The rating and safety marks of a server battery go on its roof, 138.65 × 19.36 mm, in a recess 0.15 mm deep that will follow the label's outline. From the roof's centre, a moving flap, a cut-away corner and a notch break up everything left of −30 mm; the front edge has notches 2 mm deep and 6.2 mm wide at 0 and 33.5 mm, and another that runs from 63.2 mm out through the right end. A snap hook shows through a window at the centre, the pack lifts roof first out of a close bay with a lid, at up to 40 °C, and 500,000 labels are needed a year.

The label takes the long clear stretch of roof, from −28.6 to 67 mm, and is 17.4 mm wide.

It is die-cut from adhesive polyester, which keeps its print when rubbed. At 0.1 mm thick it lies 0.05 mm below the roof, so the lid doesn't catch its edge.

The outline steps back about 1 mm around the notches at 0 and 33.5 mm and the one at the right end, which leaves a rim of plastic there to protect the edge. Beside the right-hand notch the step is 1.1 mm. With the label's slanted edge 1 mm further right, it would be only 0.26 mm, and a recess with 0.25 mm of play around the label would leave no rim. Corners at the right end and the front left have a radius of 1.3 mm against peeling. The rear left corner is cut off at a slant.

The label also covers the window at the centre, so nobody can reach that hook through the roof without piercing or lifting it.

The model, in OpenSCAD:

```openscad
// Label.

$fn = 96;

LENGTH = 138.65;
WIDTH = 19.36;
END = LENGTH / 2;
FRONT = -WIDTH / 2;
NOTCH_PITCH = 33.5;
NOTCH_W = 6.2;
NOTCH_BACK_W = 4;
NOTCH_Y = -7.7;
CORNER_X = 64.3;
LABEL_X = [-28.6, 67];
LABEL_Y = 8.7;
LABEL_RIM = 1;
LABEL_R = 1.3;
FILM_T = 0.1;
EPS = 0.01;

left = LABEL_X[0];
right = LABEL_X[1];

// The corners of a notch in the case's front edge, widened by rim.
function notch(x, rim = 0) =
    let (mouth = NOTCH_W / 2 + 1.4 * rim, back = NOTCH_BACK_W / 2 + 0.7 * rim)
    [[x - mouth, FRONT], [x + mouth, FRONT], [x + back, NOTCH_Y + rim], [x - back, NOTCH_Y + rim]];

// The same at the right-hand corner, where it runs out through the end wall.
function corner_notch(rim = 0) =
    let (n = notch(CORNER_X + NOTCH_BACK_W / 2, rim), mouth = n[0], back = n[3])
    [mouth, [END, mouth[1]], [END, back[1]], back];

// What a fillet takes off a square corner at the origin that opens to +x and +y.
module corner_waste(r) {
    difference() {
        translate([-EPS, -EPS]) square(r + EPS);
        translate([r, r]) circle(r);
    }
}

module label() {
    linear_extrude(FILM_T)
        difference() {
            polygon([
                [left, -LABEL_Y], [right, -LABEL_Y], [right, LABEL_Y],
                [left + 3.2, LABEL_Y], [left, LABEL_Y - 2.4]
            ]);

            for (corners = [notch(0, LABEL_RIM), notch(NOTCH_PITCH, LABEL_RIM), corner_notch(LABEL_RIM)])
                polygon(corners);

            translate([left, -LABEL_Y]) corner_waste(LABEL_R);
            translate([right, NOTCH_Y + LABEL_RIM]) rotate(90) corner_waste(LABEL_R);
            translate([right, LABEL_Y]) rotate(180) corner_waste(LABEL_R);
        }
}

label();
```
